The last pinion before a micro servo's output carries the highest tooth load in the train: 52 N mm at stall, at up to 235 rpm. It turns on a hardened 1 mm pin, in grease. Its partner is a brass gear of 31 teeth, module 0.3, 20 degrees, 9.66 mm over the tips, 6.0 mm away. That gear has a profile shift of -0.4, and its teeth are 0.35 mm thick on the 9.3 mm pitch circle. A brass wheel, 1.5 mm thick with a 2.8 mm bore, is fixed on its lower end and drives it. From that wheel's underside, the output gear's teeth run from 1.75 to 4.15 mm up; the gear below ends 0.15 mm down, and the housing's ceiling is 4.35 mm up. The reduction is 3.44:1. Plan for 200,000 pieces a year.

The force at the teeth is 52 / 1.35 = 39 N, or about 217 MPa at the roots over the 2.4 mm face. Each tooth also works 3.4 times as often as one of the brass gear's, so this piece is 42CrMo4, bought at about 30 HRC and hobbed as it is.

31 teeth at 3.44:1 give nine. They leave 0.54 mm of steel between root and bore, and 0.12 mm between the gear's tips and the roots.

The lower 1.6 mm is a 2.83 mm spigot that keeps stubs of the teeth, which grip the wheel's 2.8 mm bore. The piece is 4.35 mm long: 0.1 mm stands out below the wheel as a thrust face, with 0.05 mm free beneath and 0.10 above.

It runs straight on its pin through a 1.02 mm bore. Steel on steel can seize, but the surface moves at only 12 mm/s. The grease has to be there.

The model, in build123d:

```python
"""Third pinion."""

from math import acos, cos, pi, radians, sin, tan
from build123d import *

MODULE = 0.3
STAGES = [(7, 26, 0.4, -0.6), (7, 28, 0.45, -0.6), (7, 28, 0.45, -0.6), (9, 31, 0.25, -0.4)]  # the pinions are hobbed deep, to clear the wheels' tips
PRESSURE_ANGLE = 20
PINION_TIP_D = [2.9, 2.91, 2.91, 3.49]  # topped, so that the teeth keep a land of a quarter module
WHEEL_FACE = {1: 0.8, 2: 0.8, 3: 1.5}
WHEEL_BORE = {1: 2.3, 2: 2.3, 3: 2.8}
PINION_L = [1.05, 4.25, 2.8, 4.35]
PINION_BORE = [0.985, 1.02, 1.02, 1.02]  # pressed on the motor's shaft; the others run on their pins
RELIEF_D, RELIEF_L = 1.05, 1.2  # in the brass first pinion, whose bore closes where its wheel is pressed on
PINION_PROUD, SPIGOT_PRESS = 0.1, 0.03  # below its wheel, as the gear's thrust face; on the diameter
LEAD_IN = 0.1  # chamfer on gears and bores
DRILL_POINT = 118


def drill_point(d):
    return d / 2 / tan(radians(DRILL_POINT / 2))


def gear_outline(teeth, shift, tip_d, backlash=0.0):
    """An involute spur gear with round roots and a tooth on +x."""
    alpha = radians(PRESSURE_ANGLE)
    pitch_r = MODULE * teeth / 2
    base_r, tip_r, root_r = pitch_r * cos(alpha), tip_d / 2, pitch_r + MODULE * (shift - 1.25)
    thickness = MODULE * (pi / 2 + 2 * shift * tan(alpha)) - backlash

    def flank(r, side, tooth):
        roll = acos(min(base_r / r, 1))
        turn = 2 * pi * tooth / teeth + side * (thickness / (2 * pitch_r) + tan(alpha) - alpha - tan(roll) + roll)
        return Vector(r * cos(turn), r * sin(turn))

    radii = [base_r + (tip_r - base_r) * share for share in (0, 0.15, 0.4, 0.7, 1)]
    edges = []
    for tooth in range(teeth):
        tip, root = (Vector(r, 0).rotate(Axis.Z, 360 * turn / teeth) for r, turn in ((tip_r, tooth), (root_r, tooth + 0.5)))
        edges += [Edge.make_spline([flank(r, side, tooth) for r in radii]) for side in (-1, 1)]
        edges.append(Edge.make_three_point_arc(flank(tip_r, -1, tooth), tip, flank(tip_r, 1, tooth)))
        edges.append(Edge.make_three_point_arc(flank(base_r, 1, tooth), root, flank(base_r, -1, tooth + 1)))
    return Face(Wire(edges))


def turned(profile):
    """A half section, as (radius, z) points, to revolve about z."""
    return Face(Wire.make_polygon([(r, 0, z) for r, z in profile]))


def pinion_profile(stage):
    """A pinion's turned blank from its lower end up, as (radius, z). The spigot keeps the stubs of the teeth, which bite into the wheel as a knurl does."""
    tip_r, length = PINION_TIP_D[stage] / 2, PINION_L[stage]
    top = [(tip_r, length - LEAD_IN), (tip_r - LEAD_IN, length)]
    if stage == 0:
        return [(tip_r - LEAD_IN, 0), (tip_r, LEAD_IN), *top]
    spigot_r, shoulder = (WHEEL_BORE[stage] + SPIGOT_PRESS) / 2, PINION_PROUD + WHEEL_FACE[stage]
    return [(spigot_r - LEAD_IN, 0), (spigot_r, LEAD_IN), (spigot_r, shoulder), (tip_r, shoulder), *top]


stage = 3

teeth, _, shift, _ = STAGES[stage]
bore_r = PINION_BORE[stage] / 2
with BuildPart() as pinion:
    revolve(turned([(bore_r, 0), *pinion_profile(stage), (bore_r, PINION_L[stage])]), Axis.Z)
    extrude(gear_outline(teeth, shift, PINION_TIP_D[stage] + MODULE / 10), amount=PINION_L[stage], dir=(0, 0, 1), mode=Mode.INTERSECT)
    if stage == 1:
        # relief under the wheel's seat
        revolve(turned([(0, 0), (RELIEF_D / 2, 0), (RELIEF_D / 2, RELIEF_L), (0, RELIEF_L + drill_point(RELIEF_D))]), Axis.Z, mode=Mode.SUBTRACT)

result = pinion.part
```
